- Hangs a right-angle gearmotor, with its drive wheel, from a rocking arm under a mobile robot.
- Datum: the axle, 62.5 mm above the floor, and the tyre's middle plane.
- Gearbox: mounting face 40 mm inboard of the tyre's middle, 76 mm wide, from 22 below to 64 above the axle. Spigot 32 mm across and 5 high on the axle. M6 threads 28 mm to each side, 10 below and 42 above.
- Arm: a solid steel bar whose inner side lies 34 mm inboard, from 94.5 to 114.5 above the axle.
- Loads at the tyre: 277 N upward, 166 N sideways, 20 N m peak drive torque.
- Sills of 20 mm pass beneath; keep 30 mm above the floor.
- 600 a year, used indoors.

The gap between the gearbox's face and the arm's side is 6 mm, so a flat 6 mm plate of S235 fits it without a bend. It is laser-cut and welded to the arm.

A 32.4 mm bore centres the gearbox on its spigot, and four 6.6 mm holes take its screws. The plate is 80 mm wide, 2 mm more than the gearbox on each side. It laps 14 mm up the arm and stops 6 mm short of the arm's top, which leaves a ledge for the weld.

The worst bending is at the arm's lower edge. The side force gives 166 × 157 mm = 26 N m and the wheel's overhang 277 × 37 mm = 10 N m. Over 80 × 6² / 6 = 480 mm³ that is 75 MPa, against a yield of 235.

The lower edge is 38.5 mm above the floor, with 8 mm corners.

The model, in OpenSCAD:

```openscad
// Motor plate. The origin lies on the axle, in the middle of the plate's thickness, 37 inboard of the tyre's middle; z is up.

$fn = 96;

CLEAR_6 = 6.6;  // clearance hole, ISO 273 medium
WHEEL_R = 62.5;
CASTOR_H = 157;
BOGIE = [30, 20];
BOGIE_TOP = CASTOR_H + BOGIE[1];
MOTOR_PLATE_T = 6;
MOTOR_SCREWS = [for (y = [-28, 28], z = [-10, 42]) [y, z]];

// The sketch plane with y to the right and z up.
module across() {
    rotate([90, 0, 90]) children();
}

module discs(diameter, points) {
    for (p = points) translate(p) circle(d = diameter);
}

module motor_plate() {  // piloted on the gearbox's spigot; its lower edge clears the floor by 38.5
    top = BOGIE_TOP - WHEEL_R - 6;
    across()
        linear_extrude(MOTOR_PLATE_T, center = true)
            difference() {
                hull()
                    for (side = [-1, 1]) {
                        translate([side * (40 - 8), -24 + 8]) circle(8);
                        translate([side * (40 - 3), top - 3]) circle(3);
                    }
                circle(d = 32.4);
                discs(CLEAR_6, MOTOR_SCREWS);
            }
}

motor_plate();
```
